On each side of a pipe crawler's camera fork is a round recess with a threaded hole in its floor. The hole opens into a sealed room, filled with gas at more than air pressure. This part closes the recess and keeps water out of the hole and the gas in. 300 a year.

Heights are from the recess floor.

- Recess: 34 mm across. The surrounding surface is 1.5 mm high at the middle and curves down to about 0.5 mm at the top and bottom edges.
- Threaded hole: M2.5, central, 3 mm deep and open below.
- On one of the two sides a fixed stud end lies 3.7 mm below the floor and must not be touched.
- Water and sewage at up to 1 bar; the fork scrapes along pipe walls.
- The part is bedded in sealant and must still come off undamaged.

A plain disc does it: 33.8 mm across, so it drops into the recess with 0.1 mm all round for sealant. I turn it from 316 stainless, because it stands proud and can scrape along the pipe wall. The rim is chamfered 1.4 mm. A chamfer of 0.5 mm is enough where the surface is 1.5 mm high and the disc stands 0.3 mm proud. But at the top and bottom edges it stands 1.3 mm proud, and 0.8 mm of upright rim would show below so small a chamfer and could catch. With 1.4 mm the upright rim is 0.4 mm high and lies below the surface all round. Where the surface is 1.5 mm high, this leaves a groove 1.1 mm deep round the disc, which is filled with sealant.

The thickness is 1.8 mm for two reasons. It lets the countersunk M2.5 head lie flush, and it stops a 5 mm screw 3.2 mm below the floor, 0.5 mm short of the stud.

Sealant under the disc and on the screw closes the leak path. Water at 1 bar presses the disc down with about 90 N. In air the gas pushes it outward, with at most 90 N for each bar if it creeps under the whole disc, and the screw holds that easily. Let the gas out before loosening the screw. To break it loose again there are two blind 2 mm holes, 27 mm apart, for a pin spanner; they are 1 mm deep and cannot leak.

CAD program (CadQuery, mm):

```python
"""Gear cap."""

import cadquery as cq

SIDES = (1, -1)  # the two spanner holes, at +x and -x of the disc's middle

GEAR_CAP_T, GEAR_CAP_HOLE_D = 1.8, 2
GEAR_CAP_HOLES = [(s * 13.5, 0) for s in SIDES]  # for a pin spanner, which breaks the cap from its sealant
GEAR_CAP = [
    (1.45, 0),
    (16.9, 0),
    (16.9, GEAR_CAP_T - 1.4),
    (16.9 - 1.4, GEAR_CAP_T),
    (2.8, GEAR_CAP_T),
    (1.45, 0.45),
]  # the chamfer starts below the surface all round

cap = (
    cq.Workplane("XZ")
    .polyline(GEAR_CAP)
    .close()
    .revolve(360, (0, 0, 0), (0, 1, 0))
    .faces(">Z")
    .workplane(origin=(0, 0, GEAR_CAP_T))
    .pushPoints(GEAR_CAP_HOLES)
    .hole(GEAR_CAP_HOLE_D, 1)
)

result = cap
```
